Cutters in a wood router are driven by this shaft, which turns at up to 21,000 rpm with up to 2.3 N·m from the motor and takes 300 N sideways 11 mm ahead of its nose and 400 N plunging. Measured back from the nose, it receives an ER20 collet with shanks to 13 mm and an M25×1.5 nut to ISO 15488, a 24 mm spanner between 13 and 30 mm, an M30×1.5 locknut from 31 to 49 mm, bearings of 30 mm bore with their spacer from 49 to 95 mm, the rotor's 28 mm bore from 132.5 to 245.5 mm, and bearings of 20 mm bore from 256 to 280 mm, kept by an M8 left-hand screw. Tools are changed by hand with up to 80 N·m on the nut, dust settles on the cone, and 1,500 shafts are needed a year.

Collet changes in dust wear the cone, while the spanners need a tough core. 31CrMoV9 gives both: it is turned, nitrided for a hard skin, then ground. The 16° cone runs from 20 mm down to a 13.5 mm bore, 36 mm deep, which clears 13 mm shanks.

Diameters fall both ways from a 35 mm collar, so the front bearings slide on over the nose and the rotor over the tail. The collar's ends locate both. Bending is highest near the middle of the front bearings, 83 mm behind the side load: 300 × 83 / 2,650 = 9 MPa, which is low for this steel.

The rotor seat is 0.045 mm oversize for a shrink fit, the bearing seats 0.005 mm. Grinding reliefs, 2 mm wide, let the wheel run out at the shoulders. The locknut's thread relief reaches 1 mm under the first bearing, and the tail stops 0.5 mm short of the last one, so nut and screw both clamp the rings and not the shaft.

CAD program (OpenSCAD, mm):

```openscad
// Shaft.

$fn = 96;
eps = 0.01;

EDGE = 0.5;
THREAD_LEAD = 1;
RELIEF_W = 2;  // grinding reliefs
RELIEF_DEPTH = 0.5;
ROTOR_SHRINK = 0.045;
BEARING_GRIP = 0.005;
PITCH = 1.25;  // M8
CORE = 6.8;
TAP_ROOM = 3;
DRILL_POINT = 140;
JACKET_L = 184;
CAP_X = 30.5;
CAP_L = 15.5;
NOSE_L = 37;
FLANGE_L = 11;
HOUSING_X = CAP_X + CAP_L;
SPIGOT_Z = NOSE_L + FLANGE_L;
BODY_X = HOUSING_X + SPIGOT_Z;
REAR_X = BODY_X + JACKET_L;
ER_D = 20;
ER_ANGLE = 8;
ER_THREAD = 25;
SHANK_ROOM_D = 13.5;
SHANK_ROOM_L = 36;
ER_TAPER = 2 * tan(ER_ANGLE);
CONE_L = (ER_D - SHANK_ROOM_D) / ER_TAPER;
FRONT_BORE = 30;
FRONT_W = 13;
SPACER_L = 20;
COLLAR_D = 35;
CAP_SPIGOT_L = 3;
FRONT_X = HOUSING_X + CAP_SPIGOT_L;
COLLAR_X = FRONT_X + 2 * FRONT_W + SPACER_L;
LOCK_THREAD = 30;
LOCK_RELIEF_D = 27.8;
LOCK_RELIEF_W = 3;
LOCK_TAKE_UP = 1;  // the thread's relief runs this far under the bearing, so the nut seats on the ring
FACE_GAP = 0.5;
LOCK_X = CAP_X + FACE_GAP;
CORE_X = 144;
CORE_L = 90;
RING_L = 6;
ROTOR_BORE = 28;
BALANCE_T = 5;
BALANCE_L = RING_L + FACE_GAP + BALANCE_T;
BACK_BORE = 20;
BACK_W = 12;
BACK_FLOAT = 1;
REGISTER_L = 3;
KEEPER_THREAD = 8;
KEEPER_TAP = 19;
COVER_X = REAR_X + REGISTER_L;
KEEPER_X = COVER_X - BACK_FLOAT;
BACK_X = KEEPER_X - 2 * BACK_W;
NECK_X = 15.5;
NECK_D = 27;
SHAFT_FLATS = 24;
FLATS_END_X = 29;
TAIL_D = 25;
CENTRE_D = 12.2;  // tapped centre to DIN 332-D M8
CENTRE_CONE_L = 3.3;
CENTRE_BORE = 8.4;
CENTRE_L = 6;
JOURNAL_X = FRONT_X + LOCK_TAKE_UP;
ROTOR_X = CORE_X - BALANCE_L;
TAIL_X = CORE_X + CORE_L + BALANCE_L;
SHAFT_L = KEEPER_X - FACE_GAP;
JOURNAL_D = FRONT_BORE + BEARING_GRIP;
ROTOR_SEAT_D = ROTOR_BORE + ROTOR_SHRINK;
TAIL_JOURNAL_D = BACK_BORE + BEARING_GRIP;

// Half section to revolve, through [diameter, z] corners.
module section(corners) {
    polygon([for (c = corners) [c[0] / 2, c[1]]]);
}

// Half section closed along the axis.
module to_axis(corners) {
    section(concat([[0, corners[0][1]]], corners, [[0, corners[len(corners) - 1][1]]]));
}

// Half section of a round-cornered groove in the shaft.
module relief(floor_d, z, width) {
    translate([floor_d / 2, z])
        offset(r = RELIEF_DEPTH) offset(delta = -RELIEF_DEPTH)
            square([COLLAR_D, width]);
}

// Half section of a blind hole with the drill's point, down from z = 0.
module drill(d, depth, point = DRILL_POINT) {
    section([[0, eps], [d, eps], [d, -depth], [0, -depth - d / 2 / tan(point / 2)]]);
}

// Half section of a tapped blind hole, down from z = 0.
module tap(size, depth) {
    drill(CORE, depth + TAP_ROOM * PITCH);
    to_axis([[size, -depth], [size, eps]]);
}

module half_section() {
    difference() {
        to_axis([
            [ER_THREAD - 2 * THREAD_LEAD, 0],
            [ER_THREAD, THREAD_LEAD],
            [ER_THREAD, NECK_X],
            [NECK_D - 2 * EDGE, NECK_X],
            [NECK_D, NECK_X + EDGE],
            [NECK_D, LOCK_X],
            [LOCK_THREAD - 2 * THREAD_LEAD, LOCK_X],
            [LOCK_THREAD, LOCK_X + THREAD_LEAD],
            [LOCK_THREAD, JOURNAL_X],
            [JOURNAL_D, JOURNAL_X],
            [JOURNAL_D, COLLAR_X],
            [COLLAR_D, COLLAR_X],
            [COLLAR_D, ROTOR_X],
            [ROTOR_SEAT_D, ROTOR_X],
            [ROTOR_SEAT_D, TAIL_X - EDGE],
            [ROTOR_SEAT_D - 2 * EDGE, TAIL_X],
            [TAIL_D, TAIL_X],
            [TAIL_D, BACK_X],
            [TAIL_JOURNAL_D, BACK_X],
            [TAIL_JOURNAL_D, SHAFT_L - EDGE],
            [TAIL_JOURNAL_D - 2 * EDGE, SHAFT_L]
        ]);

        relief(LOCK_RELIEF_D, JOURNAL_X - LOCK_RELIEF_W, LOCK_RELIEF_W);
        for (g = [[FRONT_BORE, COLLAR_X - RELIEF_W], [ROTOR_BORE, ROTOR_X], [BACK_BORE, BACK_X]])
            relief(g[0] - 2 * RELIEF_DEPTH, g[1], RELIEF_W);

        // ER20 cone
        to_axis([[ER_D, -eps], [ER_D, 0], [SHANK_ROOM_D, CONE_L]]);
        mirror([0, 1]) drill(SHANK_ROOM_D, SHANK_ROOM_L);

        translate([0, SHAFT_L]) tap(KEEPER_THREAD, KEEPER_TAP);
        to_axis([
            [CENTRE_BORE, SHAFT_L - CENTRE_L],
            [CENTRE_BORE, SHAFT_L - CENTRE_CONE_L],
            [CENTRE_D, SHAFT_L],
            [CENTRE_D, SHAFT_L + eps]
        ]);
    }
}

difference() {
    rotate_extrude() half_section();

    // spanner flats
    for (side = [-1, 1])
        translate([side * (SHAFT_FLATS + NECK_D) / 2, 0, NECK_X])
            linear_extrude(FLATS_END_X - NECK_X)
                square(NECK_D, center = true);
}
```
